- Stiffens the open top of a camera housing made of thin folded sheet, and carries what closes it.
- Housing: eight-sided, 142 × 428 mm outside, walls 1.5 mm. From the centre, the corners are at (±71, ±170) and (±30, ±214). The walls are two folded halves, bent to an inside radius of 1.5 mm and welded to each other at two opposite corners. They end level with this part's top, and from there lean in by 6 mm over the 98 mm below.
- Cover: rests on eight M4 standoffs at (±50, ±55) and (±50, ±160).
- Gasket: a sponge strip 7 mm wide that starts 0.5 mm inside the housing's outline and needs a flat land.
- Antenna plate: four M4 nuts at (±50, ±30).
- Two radio antennas, 22 × 90 mm, lie above at (0, ±140) with their length across the robot. They want no metal beneath.
- Two side cameras and all leads are fitted from above.
- Outdoors; 60 a year.

Thin walls pull out of shape as they are welded. A flat frame, cut by laser to the inside of their outline with 0.3 mm of play, holds them to it. The walls lean in, so at the frame's underside 0.17 mm of the play is left. With 0.15 mm at the top it would be only 0.02 mm, and sharp corners would run up to 0.1 mm into the walls' bends. So the frame's outer corners are rounded to a radius of 3 mm too, and it drops in flush. I use 2 mm 5052, the walls' own alloy, so it welds to them and takes self-clinching nuts and standoffs.

The frame is just under 10 mm wide. With the wall's edge it gives the 7 mm gasket a flat land, with 4 mm to spare inside.

The screws sit further in than that, so twelve rounded lugs, 24 × 16 mm, reach inward to 42 mm from the centreline. Eight have holes for the cover's standoffs, four for the antenna plate's nuts.

Everything else stays open. The frame puts no metal under the antennas, and the side cameras go in through the middle.

The part in CadQuery (millimetres):

```python
"""Bar rim."""

import math
import cadquery as cq

SIDES = (-1, 1)
SHEET = 2
THIN = 1.5
BAR_HALF_X, BAR_HALF_Y, BAR_FLAT, BAR_END = 71, 214, 170, 30
BAR_RIM_W = 10
BAR_RIM_GAP, BAR_RIM_R = 0.3, 3  # the walls lean in, and take 0.12 of the play by the rim's underside; the round corners clear their bends
BAR_SCREWS = [(x, y) for x in (-50, 50) for y in (-160, -55, 55, 160)]
BRIDGE_SCREWS = (50, 30)


def four(x, y):
    return [(i * x, j * y) for i in SIDES for j in SIDES]


def mirrored(half):
    """An outline that is symmetric about x = 0, from its right half."""
    return [*half, *[(-x, y) for x, y in reversed(half)]]


def bar_outline(less):
    half = [(BAR_END, -BAR_HALF_Y), (BAR_HALF_X, -BAR_FLAT), (BAR_HALF_X, BAR_FLAT), (BAR_END, BAR_HALF_Y)]
    return cq.Workplane("XY").polyline(mirrored(half)).close().offset2D(-less, "intersection")


CLINCH = {3: (4.2, 6.3), 4: (5.4, 7.9), 5: (6.4, 8.7)}  # hole and body
STANDOFF = {3: 4.2, 4: 7.1, 5: 7.1}


def make_bar_rim():
    """Welded into the top of the walls: it holds them to their outline, and gives the gasket a flat land and the cover's screws their lugs."""
    lugs = (
        cq.Workplane("XY")
        .pushPoints([(x + math.copysign(4, x), y) for x, y in BAR_SCREWS + four(*BRIDGE_SCREWS)])
        .rect(24, 16)
        .extrude(SHEET)
        .edges("|Z")
        .fillet(7)
    )
    return (
        bar_outline(THIN + BAR_RIM_GAP)
        .extrude(SHEET)
        .edges("|Z")
        .fillet(BAR_RIM_R)
        .cut(bar_outline(THIN + BAR_RIM_W).extrude(SHEET))
        .union(lugs)
        .pushPoints(four(*BRIDGE_SCREWS))
        .circle(CLINCH[4][0] / 2)
        .cutThruAll()
        .pushPoints(BAR_SCREWS)
        .circle(STANDOFF[4] / 2)
        .cutThruAll()
    )


result = make_bar_rim()
```
